At the free end of a roller brush, the inner ring of a ball bearing must be held against the shoulder of its 15 mm journal. The journal stands 9 mm out of the bearing and has an M6 thread in its end, 14 mm deep. The inner ring is 20.4 mm across at its face; the outer ring must stay untouched. The end plate around it has a 28 mm hole, and the plate must come off over this part when the crew changes the brush. It turns with the brush at 250 rpm in spray, with little load beyond its own clamping. We make 400 a year.

A plain washer cannot reach the ring, because the journal sticks out 9 mm. The answer is a cup over the journal, turned from 6061-T6 bar and anodised.

Its bore is 15.2 mm and 9.5 mm deep. That is 0.5 mm more than the journal needs, so the rim presses on the bearing before the floor touches the journal. The rim's face ends at 20 mm diameter and bears only on the inner ring.

The body is 21 mm in diameter, so the end plate's 28 mm hole passes over it with 3.5 mm all round, and the collar stays on during a brush change. It is 14 mm long. The 4.5 mm floor has a 6.6 mm hole, countersunk so that an M6 screw ends flush and nothing on the turning end can catch.

The model, in build123d:

```python
"""Stub collar."""

from build123d import *

LEAD = 0.5  # chamfer round the outside of the rim, which keeps its face on the inner ring
COLLAR_L = 14
COLLAR_OUT = [(10, 0), (10.5, LEAD), (10.5, COLLAR_L - 1), (9.5, COLLAR_L)]
COLLAR_IN = [(7.9, 0), (7.6, 0.3), (7.6, 9.5), (3.3, 9.5), (3.3, COLLAR_L - 3.4), (6.7, COLLAR_L)]


def spun(points):
    with BuildPart() as part:
        with BuildSketch(Plane.XZ):
            Polygon(*points, align=None)
        revolve(axis=Axis.Z)
    return part.part


outside = COLLAR_OUT
bore = COLLAR_IN

ends = ([] if bore and bore[-1][1] == outside[-1][1] else [(0, outside[-1][1])]), ([] if bore else [(0, outside[0][1])])

result = spun([*outside, *ends[0], *bore[::-1], *ends[1]])
```
